This is the floor and right wall of a plug-in power supply's case, 86.4 mm wide, 38.1 high and 190.5 long from the inlet face back; 200,000 a year. From the left bottom corner, in line with the front wall's inlet face and 6.8 behind its fan face (x right, y back, z up), seven standoffs need 4.2 mm holes at x/y 7/29.5, 78/30, 36/124.5, 7.5/144, 9/182, 73/182 and 50.8/19.5; a fan fills x 4 to 44 through the floor, back to y 22.2; and a removable 0.8 mm cover makes top and left wall, with M3 screws at x/y 81/5.2, 81/85, 81/185.2 and y/z 184/21, and three 20.6 mm tabs at y 66, 115 and 164, 1.2 inside the left face. A 150 N pull runs from the front wall, fixed at y/z 5.3/6.3, 5.3/30.7 and x/y 48.5/-1.7, to a latch leaf at y/z 47.5/21.3 and 62.7/18.2, whose teeth cross the wall at z 11.45 and 25.55, y 7.4 to 15.8.

At 200,000 a year a progressive die pays, so everything is folded from one galvanised sheet, 1.0 mm thick. The right wall turns in at the top as a ledge, which carries three of the cover's top screws. One millimetre is too thin for an M3 thread, so collars drawn 1.1 mm out of the sheet lengthen it. Four more collars in the right wall are flared over the front wall and the latch leaf, which joins them without loose rivets.

On the left a low lip stiffens the floor. It steps out into three hooks, 22 long and 4.8 high, that the cover's tabs go behind, and rises to a post for the rear screw. The teeth get slots 2.5 high, set a little toward the middle, where the teeth's bends are. A sill at the rear stiffens that edge. The fan's opening is 41 wide, and a short tongue beside it takes the front wall's floor screw.

The part in CadQuery (millimetres):

```python
"""Base."""

import math
import cadquery as cq

WIDTH, HEIGHT, LENGTH = 86.4, 38.1, 190.5
BASE_T, SHEET = 1.0, 0.8  # base and cover. Their inner bend radii equal the thickness
WALL_T = 1.0
NOSE_Y, STEP_X = -6.8, 53.3  # the fan face stands ahead of the inlet face
MID_Z = 18.5  # middle of inlet and latch
INNER_X, ROOF_Z, REAR_Y = WIDTH - BASE_T, HEIGHT - SHEET, LENGTH - SHEET
FLANGE_X, FLANGE_GAP = 77, (21, 46)  # the ledge under the cover
LIP_Z, LIP_Y, SILL_Z = 7, 10, 5  # left lip and rear sill of the base
COVER_SCREWS = [(81, 5.2), (81, 85), (81, 185.2)]
REAR_SCREW = (184, 21)
NOSE_SCREW = (48.5, -1.7)  # x, y on top, and again underneath
HOOKS_Y, HOOK_L, HOOK_Z, RELIEF = (66, 115, 164), 22, 4.8, 1.2  # here the lip steps out, and tabs of the cover go down behind it
POST_W, REAR_NOTCH = 10, (188, 23.5, 29.5)  # the lip rises to the rear screw
HEAD_D, HEAD_SINK, COLLAR_H = 5.5, 0.55, 1.1  # a collar gives four threads, all that the sheet's metal allows
WALL_STAKES = [(5.3, MID_Z + side * 12.2) for side in (-1, 1)]  # y, z of the collars that are flared
LEAF_STAKES = [(47.5, 21.3), (62.7, 18.2)]
STAKE_D = 3
STAKE_H = 1.05
STAKE_LAND = 0.55
FLARE = 0.35
FAN = 40
FAN_DEPTH = 28
FAN_X = 24
FAN_Y = NOSE_Y + WALL_T
FAN_CUT = (FAN_X - FAN / 2 - 0.4, FAN_X + FAN / 2 + 0.6, FAN_Y + FAN_DEPTH + 1)  # opening in floor and cover
LEAF_T = 0.9
LEAF_W = 15
TOOTH_Y = (7.4, 10.5, 15.8)
SLOT_W = 2.5
TOOTH_Z = [MID_Z + side * (LEAF_W / 2 - LEAF_T / 2) for side in (-1, 1)]
BOARD_SCREWS = [(7, 29.5), (78, 30), (36, 124.5), (7.5, 144), (9, 182), (73, 182)]
EARTH_POST = (50.8, 19.5)


def block(x, y, z):
    """A box between limits."""
    return cq.Workplane("XY").box(x[1] - x[0], y[1] - y[0], z[1] - z[0], centered=False).translate((x[0], y[0], z[0]))


def folded(plane, floor, wall, width):
    """A strip bent up at the plane's origin; the sign of floor gives its side."""
    t = BASE_T
    s = math.copysign(t, floor)
    return (
        plane.moveTo(0, wall)
        .lineTo(0, 2 * t)
        .tangentArcPoint((2 * s, 0), relative=False)
        .lineTo(floor, 0)
        .lineTo(floor, t)
        .lineTo(2 * s, t)
        .tangentArcPoint((s, 2 * t), relative=False)
        .lineTo(s, wall)
        .close()
        .extrude(width)
    )


def turned(*profile):
    """A round body about z from its points r, z."""
    return cq.Workplane("XZ").polyline(profile).close().revolve(360, (0, 0, 0), (0, 1, 0))


def rounds(plane, places, radius, height):
    """Cylinders that stand on a plane, for collars and holes."""
    return plane.pushPoints(places).circle(radius).extrude(height)


flared = True

ledge = ROOF_Z - BASE_T
left, right = SHEET + 2 * BASE_T, WIDTH - 2 * BASE_T  # where the floor's bends begin
bore, neck = STAKE_D / 2, (STAKE_D + BASE_T) / 2

# floor, left lip, right wall and ledge
base = (
    block((SHEET, WIDTH), (0, REAR_Y - 0.1), (0, ROOF_Z))
    .edges("|Y")
    .fillet(2 * BASE_T)
    .cut(block((SHEET + BASE_T, INNER_X), (0, REAR_Y - 0.1), (BASE_T, ledge)).edges("|Y").fillet(BASE_T))
    .cut(block((0, FLANGE_X), (0, REAR_Y), (LIP_Z, ROOF_Z)))
)
base = (
    base.cut(block((0, right), (0, WALL_T + 0.1), (0, LIP_Z)))
    .cut(block((0, FAN_CUT[1]), (0, LIP_Y), (0, LIP_Z)))
    .cut(block(FAN_CUT[:2], (0, FAN_CUT[2]), (0, BASE_T)))
    .cut(block((FLANGE_X, right), (0, 2 * SHEET + 0.1), (ledge, ROOF_Z)))
    .cut(block((FLANGE_X, right), (LENGTH - 2 * SHEET - 0.1, LENGTH), (ledge, ROOF_Z)))
    .cut(block((FLANGE_X, WIDTH), FLANGE_GAP, (ledge - 1.5 * BASE_T, ROOF_Z)))
    .cut(block((INNER_X, WIDTH), (REAR_NOTCH[0], LENGTH), REAR_NOTCH[1:]))
    .union(block((INNER_X, WIDTH), (FLANGE_GAP[0] + 1.2, FLANGE_GAP[1] - 1.2), (MID_Z, ROOF_Z)))
)

# the left seam: hooks outside the cover's tabs, and a post for the rear screw
for y in HOOKS_Y:
    base = base.cut(block((0, left), (y - HOOK_L / 2 - RELIEF, y + HOOK_L / 2 + RELIEF), (0, LIP_Z)))
    base = base.union(folded(cq.Workplane("XZ", origin=(0, y + HOOK_L / 2, 0)), left + 1, HOOK_Z, HOOK_L))
base = base.union(
    block((SHEET, SHEET + BASE_T), (REAR_SCREW[0] - POST_W / 2, REAR_SCREW[0] + POST_W / 2), (LIP_Z, REAR_SCREW[1] + POST_W / 2))
).union(rounds(cq.Workplane("YZ", origin=(SHEET + BASE_T, 0, 0)), [REAR_SCREW], neck, COLLAR_H))

# tongue under the step
base = base.union(block((FAN_CUT[1], STEP_X - 0.3), (FAN_Y, LIP_Y), (0, BASE_T)))
underneath = cq.Plane(origin=(*NOSE_SCREW, 0), xDir=(1, 0, 0), normal=(0, 0, -1))
base = (
    base.copyWorkplane(cq.Workplane(underneath))
    .pushPoints([(0, 0)])
    .cskHole(HEAD_D - 2 * HEAD_SINK, HEAD_D, 90, depth=BASE_T)
)

# rear sill between its reliefs
base = base.cut(block((left + 2, right - 2), (REAR_Y - 3, LENGTH), (0, BASE_T)))
base = base.union(
    folded(cq.Workplane("YZ", origin=(left + 3.2, LENGTH, 0)), REAR_Y - 4 - LENGTH, SILL_Z, right - left - 6.4)
)

# slots for the latch teeth
for z in TOOTH_Z:
    middle = z + math.copysign(0.35, MID_Z - z)
    base = base.cut(
        block((INNER_X, WIDTH), (TOOTH_Y[0] - 0.8, TOOTH_Y[2] + 0.8), (middle - SLOT_W / 2, middle + SLOT_W / 2))
    )

# tapped collars for the cover
base = (
    base.union(rounds(cq.Workplane("XY", origin=(0, 0, ledge)), COVER_SCREWS, neck, -COLLAR_H))
    .cut(rounds(cq.Workplane("XY", origin=(0, 0, ROOF_Z)), COVER_SCREWS, 1.5, -3))
    .cut(rounds(cq.Workplane("YZ", origin=(SHEET, 0, 0)), [REAR_SCREW], 1.5, 3))
)

# collars that are flared over front wall and latch leaf
rim = [(neck, STAKE_LAND), (neck + FLARE, STAKE_LAND + FLARE), (bore, STAKE_LAND + FLARE)] if flared else [(neck, STAKE_H), (bore, STAKE_H)]
stake = turned((bore, 0), (neck, 0), *rim).rotate((0, 0, 0), (0, 1, 0), -90)
base = base.cut(rounds(cq.Workplane("YZ", origin=(INNER_X, 0, 0)), WALL_STAKES + LEAF_STAKES, bore, BASE_T))
for y, z in WALL_STAKES + LEAF_STAKES:
    base = base.union(stake.translate((INNER_X, y, z)))

base = base.cut(rounds(cq.Workplane("XY"), BOARD_SCREWS + [EARTH_POST], 2.1, BASE_T))

result = base
```
